We need the window in front of the robot's range sensor. The sensor works in the near infrared and looks forward through a wide slot.

The window is bonded to the back of a plastic bezel. That seat is part of an upright cylinder of 203 mm radius, and its outline is 202 x 33 mm. The slot through it is 191.6 x 22.6 mm, with 3.3 mm corners. Both are centred on the same point.

The sensor's three lenses are 14 mm across, at the middle and 50 mm to each side. Their faces lie 185 mm from the cylinder's axis. Nothing may touch them.

People should not see the sensor inside. Expect daily wiping with detergent, and knocks from chair legs. We build 2,000 a year.

The pane has to pass infrared, look black and survive knocks. I mould it in infrared-clear polycarbonate, in a polished tool.

A flat pane won't do: across this width the seat curves back by 27 mm. The window therefore follows the seat, with its outer face at 203 mm radius and its inner face at 201 mm.

Its outline is 199.6 x 30.6 mm. That leaves a 4 mm band for adhesive all round the slot, and the edge stays 1.2 mm inside the seat's outline, so it needs no trimming at assembly.

At 2 mm thick, it clears the outer lenses by more than 7 mm. Both faces are smooth and concentric, without ribs or clips in the sensor's view.

The model, in CadQuery:

```python
"""Slot window. The seat's cylinder has its axis on z, and the pane faces -y; z = 0 is the floor, and the slot's centre is at z = 235."""

import cadquery as cq

R = 210
WALL = 3
RI = R - WALL
SLOT_Z, BEZEL_W, BEZEL_H, BEZEL_RIM = 235, 213, 44, 10.7

inner = RI - 6
outer = RI - 4
grow = 4 - BEZEL_RIM

cover = (
    cq.Workplane("XZ", origin=(0, -10, SLOT_Z))
    .rect(BEZEL_W + 2 * grow, BEZEL_H + 2 * grow)
    .extrude(250)
    .edges("|Y")
    .fillet(14 + grow)
)

window = cq.Workplane("XY").circle(outer).circle(inner).extrude(400).intersect(cover)

result = window
```
